This part anchors a towel holder to a tiled wall and stays hidden under a cover. Distances run from the wall face and the stem's axis.

- Wall: two holes 35 mm apart, centred on the axis, upright or level, each up to 1 mm out. Screws are 5 mm, with heads 10 mm wide and 3.5 mm high, over washers 13.8 x 1 mm, each with a central slot 8.5 x 5.2 mm that lets the screw sit off centre.
- Stem: end face 6.5 mm out, with a 12 mm square socket, corners R3, 18 mm deep and chamfered 1 mm at the mouth.
- Two M4 cone-point set screws in the stem, 11.5 mm out, from above and one side. Their 2 mm key must pass the wall screws.
- Cover: snaps over a 45 x 2.5 O-ring on this part's rim and must sit square.
- Load: 50 N down, 445 mm out; 8 N m of twist, briefly 20 N m.
- Room: 70 mm across. Damp. 20,000 a year.

The plate has to take bending and twist through the stem's square socket, so it carries a solid square spigot, 11.94 mm across and 17 mm long. At its root 21.9 N m over 247 mm³ gives 89 MPa, which forged CW617N brass carries. Forging also saves most of the bar that milling would waste.

Four 8 mm holes in two pairs suit upright and level walls. Recesses 2.5 mm deep sink the screw heads to 8.5 mm from the wall, and the key clears them by 1.8 mm. The 50 mm square outline stands on its corner, which leaves 4.0 mm between recess and O-ring groove; its flats keep the cover square.

The back is hollowed 1 mm, so only a 4 mm rim bears on the wall, far out, where friction resists twist best. A dimple in each flat lies 0.3 mm nearer the wall than the set screws, which thus pull the stem tight.

The part in CadQuery (millimetres):

```python
"""Wall plate."""

from math import radians, tan
import cadquery as cq

LEAD = 0.5  # lead-in chamfers
PLATE_AF, PLATE_R, PLATE_T = 50, 12, 6.5  # a square that stands on a corner; its flats keep the cover square
RIM_W, HOLLOW_H, HOLLOW_R = 4, 1, 2  # the back is hollow, so that only the rim bears on the wall
FIX_PITCH, FIX_HOLE = 35, 8  # wall face: two holes at 35, upright or level
RECESS_D, RECESS_H = 14, 2.5  # holds the washer and sinks the screw's head below the set screws
GROOVE_DEPTH, GROOVE_W, GROOVE_Z = 1.6, 3, 4
SPIGOT_AF, SPIGOT_R, SPIGOT_PLAY, SPIGOT_L, SPIGOT_ROOT_R = 12, 3, 0.06, 17, 1  # square, so the plate goes on any way round
SET_AT = 5
DIMPLE_D, SET_DRAW = 5, 0.3  # the dimples lie this much nearer the plate than the screws, which thus draw the stem onto it
DIMPLE_Z = PLATE_T + SET_AT - SET_DRAW


def drill_point(d):
    return d / 2 / tan(radians(59))


def plate_outline(z, grow=0):
    """The wall plate's outline at height z, grown all round."""
    side = PLATE_AF + 2 * grow
    outline = cq.Sketch().rect(side, side, angle=45).vertices().fillet(PLATE_R + grow)
    return cq.Workplane("XY", origin=(0, 0, z)).placeSketch(outline)


def plate_hollow():
    """The hollow that is forged into the plate's back."""
    hollow = plate_outline(-RIM_W).extrude(RIM_W + HOLLOW_H, taper=45)
    return hollow.edges(">Z").fillet(HOLLOW_R)


af = SPIGOT_AF - SPIGOT_PLAY
spigot = (
    cq.Workplane("XY", origin=(0, 0, PLATE_T))
    .rect(af, af)
    .extrude(SPIGOT_L)
    .edges("|Z")
    .fillet(SPIGOT_R)
)
plate = (
    plate_outline(0)
    .extrude(PLATE_T)
    .union(spigot)
    .edges(cq.selectors.BoxSelector((-af, -af, PLATE_T - 1), (af, af, PLATE_T + 1)))
    .fillet(SPIGOT_ROOT_R)
    .edges(">Z")
    .chamfer(LEAD)
    .cut(plate_hollow())
)

groove_z = GROOVE_Z - GROOVE_W / 2
groove = (
    plate_outline(groove_z, 1)
    .extrude(GROOVE_W)
    .cut(plate_outline(groove_z, -GROOVE_DEPTH).extrude(GROOVE_W))
)
plate = (
    plate.cut(groove)
    .copyWorkplane(cq.Workplane("XY", origin=(0, 0, PLATE_T)))
    .polarArray(FIX_PITCH / 2, 0, 360, 4)
    .cboreHole(FIX_HOLE, RECESS_D, RECESS_H)
)

# a dimple in each flat
dimple = cq.Solid.makeCone(
    DIMPLE_D / 2, 0, drill_point(DIMPLE_D), pnt=cq.Vector(0, 0, 0), dir=cq.Vector(-1, 0, 0)
)
dimples = (
    cq.Workplane("XY", origin=(0, 0, DIMPLE_Z))
    .polarArray(af / 2, 0, 360, 4)
    .eachpoint(lambda loc: dimple.moved(loc), True)
)

result = plate.cut(dimples)
```
